- Upright at a front corner of a floor-standing chiller's welded frame. The machine weighs 177 kg and both its sides stay open for service, so no sheet braces the frame from front to rear.
- Heights are from the post's foot. Rails of 25.4 mm square tube meet its rear and inner faces, centred at 12.7 and 901.3 mm; the upper ones end flush with the post at 914 mm.
- Two cross tubes of the same section are welded across its rear face, centred at 355 and 632 mm.
- The front panel lies on its front face. It has tapped M5 holes on the post's centreline at 42, 314, 586 and 858 mm, and its screws must go in from inside the cabinet.
- Load: up to half the machine's weight, 870 N, downward; and a 300 N push from the front at the frame's top, shared by four posts.
- Indoors, in warm air that can be damp.
- 300 a year.

With open sides, the post and its welded corners must resist a push by bending. I use 25.4 mm square tube with a 3 mm wall, like the rails, so that all faces meet flush. It is S235, sawn to 914 mm, drilled in a jig, and powder coated once the frame is welded.

A quarter of the push is 75 N. Over 889 mm between rails, fixed at both ends, it gives 75 x 889 / 2 = 33 N m. About 1,200 mm³ of section modulus is left at a pair of holes, so the stress is 28 MPa against a yield of 235. The weight adds 870 / 211 = 4 MPa.

A long screw pulled up across a hollow tube would squeeze its walls together. So each rear hole is 9 mm and lets an 8 mm spacer through to the inside of the front wall, where the hole is only 6 mm for the M5 screw. The clamping force then passes through the front wall alone. All four pairs of holes lie clear of the welded tubes.

The part in OpenSCAD (millimetres):

```openscad
// Front post.

$fn = 96;

FRAME_HOLE = 6;
TUBE_SPACER_D = 8;
TUBE = 25.4;
TUBE_WALL = 3;
TUBE_R = 4;
FRAME_H = 914;
PAD_T = 2;
CASTER_T = 8;
BASE_Z = PAD_T + CASTER_T;
PANEL_Z = [for (k = [0:3]) 52 + 272 * k];

eps = 0.01;

module rounded_square(size, r) {
    offset(r = r) square(size - 2 * r, center = true);
}

module square_tube(length, size = TUBE, wall = TUBE_WALL, r = TUBE_R) {
    linear_extrude(height = length)
        difference() {
            rounded_square(size, r);
            rounded_square(size - 2 * wall, r - wall);
        }
}

// A hole along +x, open at both ends.
module drill(d, depth) {
    translate([-eps, 0, 0])
        rotate([0, 90, 0])
            cylinder(d = d, h = depth + 2 * eps);
}

// Across a frame tube: the near wall passes the spacer, the far one only its screw.
module spacer_hole() {
    drill(TUBE_SPACER_D + 1, TUBE_WALL);
    drill(FRAME_HOLE, TUBE);
}

module post() {
    difference() {
        square_tube(FRAME_H);
        for (z = PANEL_Z)
            translate([-TUBE / 2, 0, z - BASE_Z])
                spacer_hole();
    }
}

post();
```
